Table tennis balls in a hopper form arches over the feed rotor. Two coil springs that turn with the rotor should break them up, and your part carries the springs. The rotor's nose is 11 mm in diameter and ends at y = -30 on the rotor axis. In it is a square socket, 6.8 across flats at its mouth and 12 deep, with 2 mm corner radii; it narrows inward with 0.6° of draft a side. The springs are 45 long, 7 outside, of 1.2 mm wire.

The hopper's floor lies 50 below the axis at y = -31 and rises toward the front at 14.5°. The springs should sweep close over it without touching. Balls of 40 mm will get caught between spring and floor; that must neither stall the rotor, which turns at 10 to 25 rpm, nor break anything. Count on 10,000 a year.

A caught ball decides the material. A rigid fork would pass the jam straight to the rotor, so this is moulded in TPU, and the prongs bend away and come back.

The stem is square, so it turns with the nose without a screw. It is 0.3 over the socket's size and holds by its own squeeze. A round collar stops it against the nose.

Two prongs leave the axis at 40° to either side. With 45 mm springs the tips turn at a radius of about 36, at y = -69, where the floor is 40 below the axis. That sweeps the bottom layer and leaves nearly 4 mm. Each prong ends in a shoulder and an 8 mm peg, 4.9 thick. The coils are 4.6 inside, so they screw on and bite into the soft plastic. The peg's tip is tapered to start them.

CAD program (OpenSCAD, mm):

```openscad
// Stirring fork.

$fn = 96;

DRAFT = 0.6;
SIDES = [1, -1];

NOSE_END = -30;
STEM = 6.8;
STEM_L = 12;
STEM_R = 2;
STIR_D = 7;
STIR_WIRE = 1.2;
STIR_GRIP = 0.3;
PEG_L = 8;
// the springs break the heap's arches; their fork is soft, and gives way to a ball that is caught under it
STIR_ROOT = [-37, 4.6];
STIR_SPLAY = 40;

r = (STIR_D - 2 * STIR_WIRE + STIR_GRIP) / 2;
arm = STIR_ROOT[1] / sin(STIR_SPLAY);

// The shoulder that a stirring spring sits on; z runs along the spring.
module prong(side) {
    translate([0, STIR_ROOT[0], side * STIR_ROOT[1]])
        rotate([90 - side * STIR_SPLAY, 0, 0])
            children();
}

// The fork's square stem, with draft: it narrows away from the nose.
module stem(grow) {
    length = STEM_L - 4 * grow;
    corner = STEM / 2 - STEM_R;
    rotate([0, 0, 45])
        hull()
            for (x = [-corner, corner], y = [-corner, corner])
                translate([x, y, 0])
                    cylinder(h = length, r1 = STEM_R + grow, r2 = STEM_R + grow - length * tan(DRAFT));
}

module peg() {
    rotate_extrude()
        polygon([
            [0, -arm], [r, -arm], [3.2, 0], [r, 0],
            [r, PEG_L - 1.5], [r - 0.7, PEG_L], [0, PEG_L]
        ]);
}

union() {
    translate([0, NOSE_END, 0])
        rotate([-90, 0, 0]) {
            stem(STIR_GRIP / 2);
            rotate_extrude()
                polygon([[0, 0], [4.8, 0], [4.7, -1.5], [2, -5], [0, -5]]);
        }
    for (side = SIDES)
        prong(side) peg();
}
```
